Close the robot's left wheel well against dirt, and hold down the wheel arm in it. Datum: robot's centre on the floor, x left, y rear.

- Well walls, 2 mm thick, end at z 34. Inside: x 93.1–114 for y −70 to −38, then x 93.1–130.5 to y 41.
- Arm journals, 32 and 7 mm, lie half sunk in the walls at x 93 and 114, y −51.6, z 34.
- The arm drops 29°. Its case reaches z 57. Its 5 mm horn, x 93.7–108.2, rises to z 72 and needs both end stops.
- The horn's 11 N spring needs an anchor at x 97, y 33, z 69.
- Tyre: radius 34, centre y 5, x 111–129.
- Lift switch: holes 6.5 apart along x, centred (106.9, −26.7).
- Screw posts, tops z 34: (103, −77.5), (123, −46.5), (138.5, 32).
- Deck above: z 74.

One wheel may carry 32 N. 60,000 yearly.

Splitting the well at the journals' axis lets the arm drop in from above. The hood then brings the upper half of both saddles, with 0.3 to 0.4 mm of play on the diameter.

It is one ABS moulding with 2 mm walls. The roof is 1.8 mm thick with its underside at z 58, just over the gear case. The tyre needs more, so an arch of 36 mm inner radius rises over it and stays below the deck.

The horn passes through a slot 19.7 mm long, whose ends are the stops. With 32 N on the wheel, 56.6 mm from the pivot, and the spring pulling the other way, the horn presses the front end with about (32 x 56.6 − 11 x 35) / 24 = 59 N, spread over its width.

The horn fills only 5 mm of the slot's length: alone, the slot would leave a hole of 14.7 x 15.4 mm behind it into the robot. So three walls, 1.2 mm thick at the root and 4 to 7 mm deep, hang from the roof round the slot, and the well's inboard wall is the fourth. They follow the top of the gear case and end 0.8 to 1 mm above it, which is all that stays open while the wheel bears weight. As the arm drops, the case sinks away from them. At worst, about 18° down, a gap of about 6 mm leads under the rear wall and up behind the horn, and dirt can enter there until the wheel bears weight again. At full drop the horn shuts the slot's rear end, and up to 3 mm stays open beside its foot.

A 2.4 mm web with a 1.6 mm eye takes the spring's hook. A peg and a screw hole in the roof hold the switch, and three ears, 2 mm thick, reach the screw posts.

CAD program (CadQuery, mm):

```python
"""Left hood."""

import math
import cadquery as cq

DRAFT = 0.6  # degrees, on walls along a pull; ears, switch seats, round holes and the horn's slot have none
WALL = 2  # shells and floors
THIN = 1.8  # small housings
RIB = 1.2  # ribs, at their root
COVE = 1
CLEAR = 3.2
BOSS = 6
DECK_Z = 74
SWITCH_PITCH = 6.5
SWITCH_PEG = 1.9
SWITCH_PILOT = 1.6
AXLE_Y = 5
WHEEL_R = 34
WHEEL_X = 111
STAGES = (0.5, 12, 44), (0.6, 12, 50), (0.8, 12, 48)  # module, teeth of pinion and wheel
SPANS = [m * (a + b) / 2 for m, a, b in STAGES]
ARM_L = sum(SPANS)
PIVOT_Y = AXLE_Y - ARM_L
ARM_X, ARM_SWING = 93.7, 29  # motor's seat, and the drop in degrees
CASE_H = 14.5
ARM_ENDS = 17, 22.8  # radii of the arm's gear case at motor and axle
SLEEVE_D, PIVOT_D = 32, 7  # the two journals of an arm
HORN_T, HORN_H, HOOK_H = 5, 38, 35
HOOK_EYE, HOOK_WEB, HOOK_GRIP = 1.6, 2.4, 2  # eye for a spring's hook, the web that has it, and what the hook encloses of that web
WELL_X = ARM_X - 0.6, 114, 130.5  # inner faces of a wheel well: inboard, at the pivot pin, outboard
WELL_Y = -70, -38, 41
ROOF_Z = 58
HOOD_SCREWS = (103, -77.5), (123, -46.5), (138.5, 32)
WHEEL_SPRING_X = 97
ANCHOR_Y = 30
LIFT_SWITCH = (106.9, PIVOT_Y + 24.9)


def block(x0, x1, y0, y1, z0, z1, draft=DRAFT):
    """A block that has its full size at z0 and leans in toward z1."""
    base = cq.Workplane("XY", origin=((x0 + x1) / 2, (y0 + y1) / 2, z0))
    return base.rect(x1 - x0, y1 - y0).extrude(z1 - z0, taper=draft)


def slot(a, b, width, z0, z1):
    length = math.dist(a, b) + width
    angle = math.degrees(math.atan2(b[1] - a[1], b[0] - a[0]))
    middle = cq.Workplane("XY", origin=((a[0] + b[0]) / 2, (a[1] + b[1]) / 2, z0))
    return middle.slot2D(length, width, angle).extrude(z1 - z0)


def pins(d, places, z0, z1):
    return cq.Workplane("XY", origin=(0, 0, z0)).pushPoints(places).circle(d / 2).extrude(z1 - z0)


def axle(d, at, x0, x1):
    """A cylinder along x, at (y, z)."""
    return cq.Workplane("YZ", origin=(x0, *at)).circle(d / 2).extrude(x1 - x0)


def well(grow, z1):
    """The left wheel well: narrow beside the motor, wide round the wheel."""
    (x0, x1, x2), (y0, y1, y2) = WELL_X, WELL_Y
    narrow = block(x0 - grow, x1 + grow, y0 - grow, y2 + grow, WHEEL_R, z1)
    wide = block(x0 - grow, x2 + grow, y1 - grow, y2 + grow, WHEEL_R, z1)
    return narrow.union(wide)


ANCHOR_EYE = ANCHOR_Y + HOOK_GRIP + HOOK_EYE / 2, WHEEL_R + HOOK_H

top = ROOF_Z + THIN
horn_end = PIVOT_Y + (HORN_T / 2 + (top - WHEEL_R) * math.sin(math.radians(ARM_SWING))) / math.cos(math.radians(ARM_SWING))


def arch(grow):
    return (
        axle(2 * (WHEEL_R + 2 + grow), (AXLE_Y, WHEEL_R), 0, 140)
        .intersect(block(WHEEL_X - 1.2 - grow, WELL_X[2] + grow, -60, 60, WHEEL_R, DECK_Z))
        .edges("%ELLIPSE")
        .fillet(COVE + grow)
        .intersect(block(-200, 200, -100, 100, ROOF_Z - 2 * COVE, DECK_Z, 0))
    )


def curtain():
    """Three walls that hang round the horn's slot, down to 0.8 above the gear case; the well's inboard wall is the fourth."""
    x, y0, y1 = ARM_X + CASE_H + 0.9, PIVOT_Y - HORN_T / 2 - 0.3, horn_end + 0.3
    z0, z1 = ROOF_Z, WHEEL_R + SLEEVE_D / 2
    walls = (
        block(WELL_X[0] - 1, x + RIB, y0 - RIB, y0, z0, z1)
        .union(block(x, x + RIB, y0 - RIB, y1 + RIB, z0, z1))
        .union(block(WELL_X[0] - 1, x + RIB, y1, y1 + RIB, z0, z1))
    )
    r0, r1 = ARM_ENDS[0] + 0.8, ARM_ENDS[1] + 0.8
    sin = (r1 - r0) / ARM_L
    cos = math.sqrt(1 - sin**2)
    case = (
        cq.Workplane("YZ")
        .moveTo(PIVOT_Y - r0 * sin, WHEEL_R - r0 * cos)
        .threePointArc((PIVOT_Y - r0, WHEEL_R), (PIVOT_Y - r0 * sin, WHEEL_R + r0 * cos))
        .lineTo(AXLE_Y - r1 * sin, WHEEL_R + r1 * cos)
        .threePointArc((AXLE_Y + r1, WHEEL_R), (AXLE_Y - r1 * sin, WHEEL_R - r1 * cos))
        .close()
        .extrude(140)
    )
    return walls.cut(case)


# shell
hood = (
    well(WALL, top)
    .edges(cq.selectors.NearestToPointSelector((WELL_X[1] + WALL, WELL_Y[1] - WALL, (WHEEL_R + top) / 2)))
    .fillet(COVE)
    .union(arch(THIN))
)
ear_roots = (HOOD_SCREWS[0][0], WELL_Y[0]), (WELL_X[1], WELL_Y[1] - 6), (WELL_X[2], HOOD_SCREWS[2][1])
for at, to in zip(HOOD_SCREWS, ear_roots):
    hood = hood.union(slot(at, to, BOSS + 1, WHEEL_R, WHEEL_R + WALL))

# room for the wheel and its arm, rounded in all but the corner that juts into it
room = (
    well(0, ROOF_Z)
    .edges("not <Z")
    .filter(lambda e: math.dist((e.Center().x, e.Center().y), (WELL_X[1], WELL_Y[1])) > 1)
    .fillet(COVE)
)
hood = hood.cut(room).cut(arch(0))

# the two journals of the wheel arm
for d, x in ((SLEEVE_D + 0.4, WELL_X[0]), (PIVOT_D + 0.3, WELL_X[1] + WALL)):
    hood = hood.cut(axle(d, (PIVOT_Y, WHEEL_R), x - 4, x + 0.6))

hood = (
    hood.cut(pins(CLEAR, HOOD_SCREWS, WHEEL_R, WHEEL_R + WALL))
    .cut(block(WELL_X[0] + 0.3, ARM_X + CASE_H + 0.6, PIVOT_Y - HORN_T / 2, horn_end, ROOF_Z - COVE, top, 0))  # its ends stop the horn
    .union(curtain())  # keeps the well's dirt from the slot
    .union(block(WHEEL_SPRING_X - 3.5, WHEEL_SPRING_X + 3.5, ANCHOR_Y, ANCHOR_Y + 3.4, top, WHEEL_R + HOOK_H - 2))
    .union(block(WHEEL_SPRING_X - HOOK_WEB / 2, WHEEL_SPRING_X + HOOK_WEB / 2, ANCHOR_Y, ANCHOR_Y + 9, top, WHEEL_R + HORN_H))  # web for the spring's hook
    .cut(axle(HOOK_EYE, ANCHOR_EYE, WHEEL_SPRING_X - HOOK_WEB, WHEEL_SPRING_X + HOOK_WEB))
)

# seat of the microswitch: a boss with a peg, and outboard of it a boss for the screw
peg, screw = [(LIFT_SWITCH[0] + way * SWITCH_PITCH / 2, LIFT_SWITCH[1]) for way in (-1, 1)]
hood = (
    hood.union(pins(4.4, [peg, screw], top - 5.2, top))
    .union(pins(SWITCH_PEG, [peg], top, top + 4))
    .cut(pins(SWITCH_PILOT, [screw], top, top - 5.2))
)

result = hood
```
